Where a balancer's rod leaves its spring housing, it needs a guide that can be replaced from outside. Positions are measured inward from the front cap's outer face.

- Rod: 59.95 diameter, hard chromed; slides 210 mm at up to 0.43 m/s. An eye 82 wide, cross-pinned to its outer end, links it to the robot's arm.
- Cap: a flat clamp ring with a 64 bore fills the first 4 mm. Behind it is a recess 85 across, from 4 to 8, then a 74 bore from 8 to 14. Beyond that the cap is open.
- A rod wiper, 60 × 68 × 4, sits directly behind the clamp ring and must be held by this part.
- The innermost spring leaves 96 free round the rod.
- Grease is present at assembly; dust and spray outside.
- 200 are needed each year.

Sliding on hard chrome calls for a softer partner that tolerates sparse grease, so this is phosphor bronze, turned from tube.

The bore is 60, which gives the rod 0.05 play. The cap's own bore is only 6 mm long, too short to guide a 60 mm rod. The ring therefore runs on inward past it, for a guiding length of 30. Its 73.95 body leaves a 7 mm wall and stays 11 mm clear of the spring.

A collar of 84 × 4 drops into the 85 recess. The clamp ring bears on it, so the guide needs no press fit. Neither ring passes the eye. To replace the guide, the eye is therefore unloaded, taken off the arm and unpinned from the rod; clamp ring and guide then slide off over the rod's end, and the housing stays shut.

The collar's inside is opened to 68 for 4 mm. This takes the wiper flush, and the clamp ring's smaller bore keeps it in. The mouths of both bores are chamfered by 0.5.

The model, in CadQuery:

```python
"""Guide ring. z points outward along the rod, and the front cap's outer face is z = 327."""

import cadquery as cq

LEAD_IN = 0.5
SLIP = 0.05
WIPER_BORE, WIPER_D, WIPER_WIDTH = 60, 68, 4

BACK, COLLAR, FRONT = 289, 319, 323
SEAT = FRONT - WIPER_WIDTH
body_r, collar_r = (74 - SLIP) / 2, 84 / 2
bore_r, wiper_r = WIPER_BORE / 2, WIPER_D / 2

# The corners (radius, z), with a lead-in on each edge that stands out
outside = [
    (body_r - LEAD_IN, BACK),
    (body_r, BACK + LEAD_IN),
    (body_r, COLLAR),
    (collar_r - LEAD_IN, COLLAR),
    (collar_r, COLLAR + LEAD_IN),
    (collar_r, FRONT - LEAD_IN),
    (collar_r - LEAD_IN, FRONT),
]
inside = [
    (wiper_r + LEAD_IN, FRONT),
    (wiper_r, FRONT - LEAD_IN),
    (wiper_r, SEAT),
    (bore_r + LEAD_IN, SEAT),
    (bore_r, SEAT - LEAD_IN),
    (bore_r, BACK + LEAD_IN),
    (bore_r + LEAD_IN, BACK),
]

result = (
    cq.Workplane("XZ")
    .polyline(outside + inside)
    .close()
    .revolve(360, (0, 0, 0), (0, 1, 0))
)
```
